- Carries the magnets of an outrunner motor and closes their magnetic path; turns at up to 5,750 rpm.
- Datum: the shoulder of the aluminium bell above it, 85 outside. The bell's spigot, 79.94 in diameter, reaches 4 down into the ring.
- The magnets are bonded inside: 28 poles, 79.94 outside, 74 inside and 18 high, directly below the spigot.
- Flux density at the magnets' inner face: about 1 T at most.
- The fixed base begins 24 below the datum and mustn't be touched.
- Open to the air of a dry hall.
- Yearly need: 160.

The ring has to conduct flux, so it must be iron or steel; an aluminium one would leave the magnets without a return path. Plain S235 does this well and turns easily from tube.

The wall follows from the flux. One pole covers π x 74/28 = 8.3 mm, and half its flux passes each way through the ring: 1 T x 4.15/2.5 = 1.7 T at most, just below where mild steel saturates. A 1.5 wall would need 2.8 T, which it can't carry. So the ring is 80 inside and 85 outside, flush with the bell.

The bore leaves 0.06 on the diameter for adhesive round both magnets and spigot. The height of 23 takes 4 of spigot and 18 of magnet, with 1 over to shield the magnets' lower edge, and still clears the base by 1. All edges are chamfered 0.5 to lead the parts in. Only the outside is painted, so the bond is to bare steel.

CAD program (CadQuery, mm):

```python
"""Flux ring, its bell end up. z = 0 is the motor's mounting face, 36.5 below the bell's shoulder."""

import cadquery as cq

MOTOR_D = 85
RING_Z, RING_H, RING_ID = 13.5, 23, 80
LEAD_IN = 0.5

result = (
    cq.Workplane("XY", origin=(0, 0, RING_Z))
    .circle(MOTOR_D / 2)
    .circle(RING_ID / 2)
    .extrude(RING_H)
    .faces("<Z or >Z")
    .edges()
    .chamfer(LEAD_IN)
)
```
